Design the arm that carries one motor of a quadcopter. There are four a craft, 2,000 a year, and neighbouring corners are mirror images. One part should serve them all.

Measure x along the arm from the craft's centre. Two plates, 5 mm apart, grip the root and end near x = 29. M3 screws pass through at (17.0, −6.8) and (27.2, 7.4). Another M3 screw at (21.6, 0) holds the electronics and stays in place when the arm is pulled outward for replacement.

The motor's axis is at x = 125. It is held by four M3 screws on a 16 mm circle, at 45° to the arm, and the screw under its shaft is reached through a 7 mm opening. The spinning bell above is 29 mm across and should not take the first knock. A cable plug 11.5 mm wide lies on the arm at x = 77.5. Thrust is 12 N upward.

A flat part can simply be turned over for the mirrored corners, so I rout it from 5 mm phenolic laminate, the thickness of the gap between the plates.

A 4 mm slot, open at the root, lets the arm slide out past the electronics screw. The root is about 23 mm wide and tapers to 19 mm before the motor, since bending falls toward the tip. The weakest place is the hole at x = 27.2: 12 N × 98 mm over 19.6 × 5² / 6 mm³ gives 14 MPa. The laminate fails near 120 MPa, so the arm breaks at about 100 N. A hard crash will exceed that, and the arm is the part meant to be replaced.

Around the motor it widens to about 30 mm. One horn reaches 22 mm from the motor's axis, 7.5 mm beyond the bell, to meet obstacles before the bell does. Large radii blend the waist into the motor pad.

CAD program (CadQuery, mm):

```python
"""Arm."""

from math import cos, radians, sin, sqrt
import cadquery as cq

DIAGONAL = 250
ARM_REACH = DIAGONAL / 2
ARM_T = 5
M3_CLEAR = 3.2
AFT_POST = (14, 24.5)
LUG_SCREW = (16.8, 7.2)  # this and AFT_POST are the root's two screws, in the craft's axes, which lie at 45° to the arm's
ARM_OUTLINE = [(6, -5.8, 1), (12, -11.8, 2), (103, -9.4, 60), (127, -16.2, 14), (138.6, -8, 10), (141.5, 0.5, 20), (145.6, 8.6, 4),
               (140.2, 17, 4), (133, 15.2, 10), (125, 15.2, 20), (103, 9.4, 60), (12, 11.8, 2), (6, 5.8, 1)]
ROOT_SLOT = [(6, 2, 1), (23.6, 2, 1.9), (23.6, -2, 1.9), (6, -2, 1)]  # an arm slides out past the stack screw
MOUNT_CIRCLE, SHAFT_ROOM = 16, 7  # the standard M3 cross of 22xx and 23xx motors


def outline(corners):
    """A sketch through corners (x, y, radius)."""
    points = [c[:2] for c in corners]
    sketch = cq.Sketch().polygon(points + points[:1])
    for x, y, r in corners:
        if r:
            sketch = sketch.reset().vertices(cq.selectors.NearestToPointSelector((x, y, 0))).fillet(r)
    return sketch.reset()


def along_arm(x, y):
    """A place on the rear left arm, in the arm's own axes."""
    return (x + y) / sqrt(2), (y - x) / sqrt(2)


ARM_ROOT_HOLES = [along_arm(*p) for p in (LUG_SCREW, AFT_POST)]
MOTOR_HOLES = [(MOUNT_CIRCLE / 2 * cos(radians(a)), MOUNT_CIRCLE / 2 * sin(radians(a))) for a in (45, 135, 225, 315)]

arm = (
    cq.Workplane("XY")
    .placeSketch(outline(ARM_OUTLINE + ROOT_SLOT))
    .extrude(ARM_T)
    .faces(">Z")
    .workplane(origin=(0, 0, ARM_T))
    .pushPoints(ARM_ROOT_HOLES)
    .hole(M3_CLEAR)
    .pushPoints([(ARM_REACH, 0)])
    .hole(SHAFT_ROOM)
    .pushPoints([(ARM_REACH + x, y) for x, y in MOTOR_HOLES])
    .hole(M3_CLEAR)
)

result = arm
```
